Please design the lid of a small greased gearbox that drives a robot vacuum's wheel. 200,000 a year.

Datum: the wheel axle's axis, in the seam plane; x runs toward the wheel end.

- Tray: polycarbonate, 32 mm wide, its round ends centred at x −1.8 and −45. A lip 0.6 mm wide and 1 mm high stands 1.2 mm inside its edge; it is broken within 4 mm of each screw's axis and cut back 0.4 mm clear of the largest gear.
- Gear pins, with tip heights: 2 mm at (−39.9, −5.3), 6.5 high; 2 mm at (−30.0, 3.9), 5.6 high; 2.5 mm at (−15.6, −2.1), 5.6 high. Steady all three, and stop their gears 3.8 above the seam.
- Largest gear: 24.2 mm across on the third pin, up to 3.4 high. No other gear's teeth reach above 3.8. The axle's gear, 23.9 mm across, stays 0.3 below the seam.
- Axle bush: 5 mm outside, 3 long, inner face 2.8 high; up to 41 N sideways. The third pin gives up to 27 N.
- Screws: 2 × 9 mm, heads 3.8 mm, at (−55.8, −6), (−42.7, 8.7), (−28.7, −12.5), (−10.2, 12.6) and (4.1, −14.7). The tray's holes are at least 6.5 deep, and it has an ear of 3.6 mm radius round the last.

The lid has to find three pins and an axle at once, hold them in line and keep grease in. I mould it in polycarbonate like the tray, parted at the seam, so that one core forms all the sockets together.

The top is 1.5 mm thick and the sides 1.8. The pin sockets have 0.1 mm of play and a 0.4 mm lead-in, so the cover drops on without a fight. The bush seat is 0.02 mm tight. Sockets and seat go deeper than the top allows, so raised discs and a 1.3 mm dome outside keep 1.1 mm of plastic over each.

The largest gear reaches 14.2 mm from the centreline, almost to the wall, so the wall is relieved to clear it by 0.4 mm. A ring rib stiffens the top there.

The screw heads sit on 3.1 mm of boss, which leaves 5.9 mm of screw in the tray. A rebate takes the lip with 0.15 mm of play. An ear carries the fifth screw, on the edge of the round end.

CAD program (CadQuery, mm):

```python
"""Cover. The origin is on the axle's axis in the flat outer face, 6.5 mm above the seam; Z points out of the gearbox."""

import math
import cadquery as cq


def polar(radius, angle, origin=(0, 0)):
    return origin[0] + radius * math.cos(math.radians(angle)), origin[1] + radius * math.sin(math.radians(angle))


def lean(height, angle):
    """How far a drafted side leans over a height."""
    return abs(height) * math.tan(math.radians(angle))


class Teeth:
    """A ring of involute teeth."""

    def __init__(self, module, count, shift):
        self.pitch_r = module * count / 2
        self.tip_r = self.pitch_r + module * (1 + shift)


WALL = 1.5
DRAFT = 1
RIB_DRAFT = 0.75
RIB, TIE = 1, 1.2
INSIDE_R = 0.5
LEAD_IN = 0.3
SLIP = 0.1  # the play of a moulded seat that only locates
BUSH_PRESS = 0.02  # 8 MPa in the bush's seat, whose core pin is lapped to suit the first shots
SOCKET_LEAD_IN = 0.4
FIRST_PINION = Teeth(0.5, 15, 0.4)
SECOND_WHEEL = Teeth(0.5, 39, -0.4)
SECOND_PINION = Teeth(0.6, 13, 0.3)
THIRD_WHEEL = Teeth(0.6, 39, -0.3)
THIRD_PINION = Teeth(0.7, 12, 0.4)
OUTPUT_WHEEL = Teeth(0.7, 33, -0.4)
END_PLAY = 0.15  # at each end of a gear and of the axle
AXLE_AT = (0, 0)
THIRD_AT = polar(OUTPUT_WHEEL.pitch_r + THIRD_PINION.pitch_r, 187.5)
SECOND_AT = polar(THIRD_WHEEL.pitch_r + SECOND_PINION.pitch_r, 157.5, THIRD_AT)
FIRST_AT = polar(SECOND_WHEEL.pitch_r + FIRST_PINION.pitch_r, 223, SECOND_AT)
CASE_R = 16
CASE_ENDS = (-45, -1.8)
CASE_EDGE = 0.6
CASE_WALL = 1.8
SEAM = -6.5
LIP_W = 0.6
LIP_H = 1
LIP_PLAY = 0.15
GEAR_ROOM = 0.4
SCREWS_AT = [(-55.8, -6), (-42.7, 8.7), (-28.7, -12.5), (-10.2, 12.6), (4.1, -14.7)]
SCREW_TIES = [209, 90, 270, 90, 291]  # the way from each boss to the nearest wall
SCREW_HOLE = 2.3
SCREW_SEAT, SEAT_R, SEAT_DRAFT = -3.4, 2.7, 7
COVER_BOSS_R = 3.4
EAR_AT, EAR_R, EAR_BLEND = SCREWS_AT[-1], 3.6, 1.5
RAISED, RAISED_DRAFT, RAISED_EDGE = 0.4, 10, 0.2
DISC_R, AXLE_MARK_R, PIN_MARK_R, DOME_R, DOME_H, DOME_EDGE = 13.2, 4.3, 3.2, 3, 1.3, 1.1
SOCKET_R, SOCKET_END, SOCKET_FLOOR, PIN_ROOM = 2.5, -2.7, -0.7, 0.2  # the cover's pin sockets
RING_RIB_R = 9.5
PINS = [(FIRST_AT, 2, 0),  # place, diameter and level of the top
        (SECOND_AT, 2, SOCKET_FLOOR - PIN_ROOM),
        (THIRD_AT, 2.5, SOCKET_FLOOR - PIN_ROOM)]
COVER_BUSH = (3, 5, 3)
COVER_BUSH_END = SOCKET_FLOOR - COVER_BUSH[2]
BUSH_BOSS_WALL = 1.6


def post(at, radius, start, end, angle=0):
    """A round boss or hole from one level to another; it narrows on the way by the angle."""
    height = abs(end - start)
    foot, way = cq.Vector(*at, start), cq.Vector(0, 0, math.copysign(1, end - start))
    if angle:
        return cq.Solid.makeCone(radius, radius - lean(height, angle), height, foot, way)
    return cq.Solid.makeCylinder(radius, height, foot, way)


def raised(at, radius, height, angle, edge):
    """A round raised face with a rounded edge."""
    return cq.Workplane(obj=post(at, radius, 0, height, angle)).faces(">Z").edges().fillet(edge)


def seat(at, diameter, mouth, floor, lead_in=LEAD_IN):
    """A bore with a chamfer at its mouth."""
    bore = cq.Workplane(obj=post(at, diameter / 2, mouth, floor))
    return bore.union(cq.Workplane(obj=post(at, diameter / 2 + lead_in, mouth, mouth + 2 * lead_in, 45)))


def case_outline(z, inset=0):
    """The gearbox in plan at a level."""
    radius = CASE_R + lean(z, DRAFT) - inset
    return (
        cq.Workplane("XY", origin=(sum(CASE_ENDS) / 2, 0, z))
        .slot2D(CASE_ENDS[1] - CASE_ENDS[0] + 2 * radius, 2 * radius)
    )


def eared_outline(z):
    """The gearbox in plan at a level, with the ear blended into its round end."""
    grow = lean(z, DRAFT)
    radius = CASE_R + grow
    left, right = CASE_ENDS
    centre = (right, 0)

    # The blends' centres lie at these distances from the centres of the round end and of the ear
    from_case, from_ear = CASE_R + EAR_BLEND, EAR_R + EAR_BLEND
    reach = math.dist(centre, EAR_AT)
    way = math.degrees(math.atan2(EAR_AT[1], EAR_AT[0] - right))
    spread = math.degrees(math.acos((reach**2 + from_case**2 - from_ear**2) / (2 * reach * from_case)))

    def on_ear(angle):
        x, y = polar(from_case, angle, centre)
        return polar(EAR_R + grow, math.degrees(math.atan2(y - EAR_AT[1], x - EAR_AT[0])), EAR_AT)

    return (
        cq.Workplane("XY", origin=(0, 0, z))
        .moveTo(left, -radius)
        .lineTo(right, -radius)
        .tangentArcPoint(polar(radius, way - spread, centre), relative=False)
        .tangentArcPoint(on_ear(way - spread), relative=False)
        .tangentArcPoint(on_ear(way + spread), relative=False)
        .tangentArcPoint(polar(radius, way + spread, centre), relative=False)
        .tangentArcPoint((right, radius), relative=False)
        .lineTo(left, radius)
        .tangentArcPoint((left, -radius), relative=False)
        .close()
    )


def bar(start, angle, length, width, z):
    """A strip in plan at a level, from a point along an angle."""
    return (
        cq.Workplane("XY", origin=(*start, z))
        .transformed(rotate=(0, 0, angle))
        .rect(length, width, centered=(False, True))
    )


cover = eared_outline(SEAM).extrude(-SEAM, taper=DRAFT).faces(">Z").edges().fillet(CASE_EDGE)

# Raised faces over the shafts and the third wheel
for at, radius in ((THIRD_AT, DISC_R), (AXLE_AT, AXLE_MARK_R), (SECOND_AT, PIN_MARK_R)):
    cover = cover.union(raised(at, radius, RAISED, RAISED_DRAFT, RAISED_EDGE))
cover = cover.union(raised(FIRST_AT, DOME_R, DOME_H, 5, DOME_EDGE))

# Gear room and the rebate for the lip, less the screw bosses
room = (
    case_outline(SEAM, CASE_WALL)
    .extrude(-WALL - SEAM, taper=DRAFT)
    .faces(">Z").edges().fillet(INSIDE_R)
    .union(case_outline(SEAM, CASE_WALL - LIP_W - LIP_PLAY).extrude(LIP_H + LIP_PLAY))
)
for at, tie in zip(SCREWS_AT, SCREW_TIES):
    room = room.cut(cq.Workplane(obj=post(at, COVER_BOSS_R, -WALL, SEAM, DRAFT)))
    room = room.cut(bar(at, tie, CASE_R / 2, TIE, -WALL).extrude(SEAM + LIP_H + LIP_PLAY + WALL, taper=DRAFT))
room = (
    room
    .union(cq.Workplane(obj=post(THIRD_AT, THIRD_WHEEL.tip_r + GEAR_ROOM, SEAM, -WALL, RIB_DRAFT)))
    .union(cq.Workplane(obj=post(AXLE_AT, OUTPUT_WHEEL.tip_r + GEAR_ROOM, SEAM, SEAM + GEAR_ROOM, RIB_DRAFT)))
)
cover = cover.cut(room)

# Pin sockets, bush seat and the ring rib that stiffens the raised disc
for at, diameter, top in PINS:
    cover = cover.union(cq.Workplane(obj=post(at, SOCKET_R, -WALL, SOCKET_END, DRAFT)))
    cover = cover.cut(seat(at, diameter + SLIP, SOCKET_END, top + PIN_ROOM, SOCKET_LEAD_IN))
outside, boss_end = COVER_BUSH[1], COVER_BUSH_END + END_PLAY
bush_boss = (
    cq.Workplane(obj=post(AXLE_AT, outside / 2 + BUSH_BOSS_WALL, -WALL, boss_end, DRAFT))
    .cut(cq.Workplane(obj=post(THIRD_AT, THIRD_WHEEL.tip_r + LEAD_IN, boss_end, SOCKET_END)))
)
cover = cover.union(bush_boss).cut(seat(AXLE_AT, outside - BUSH_PRESS, boss_end, SOCKET_FLOOR))
ring_rib = (
    cq.Workplane("XZ", origin=(*THIRD_AT, 0))
    .polyline([(RING_RIB_R, -WALL), (RING_RIB_R - 0.05, SOCKET_END),
               (RING_RIB_R - RIB, SOCKET_END), (RING_RIB_R - RIB - 0.05, -WALL)])
    .close()
    .revolve(360, (0, 0, 0), (0, 1, 0))
)
cover = cover.union(ring_rib)

# Screw seats
for at in SCREWS_AT:
    cover = cover.cut(cq.Workplane(obj=post(at, SEAT_R + lean(RAISED, SEAT_DRAFT), RAISED, SCREW_SEAT, SEAT_DRAFT)))
    cover = cover.cut(cq.Workplane(obj=post(at, SCREW_HOLE / 2, SCREW_SEAT, SEAM)))

result = cover
```
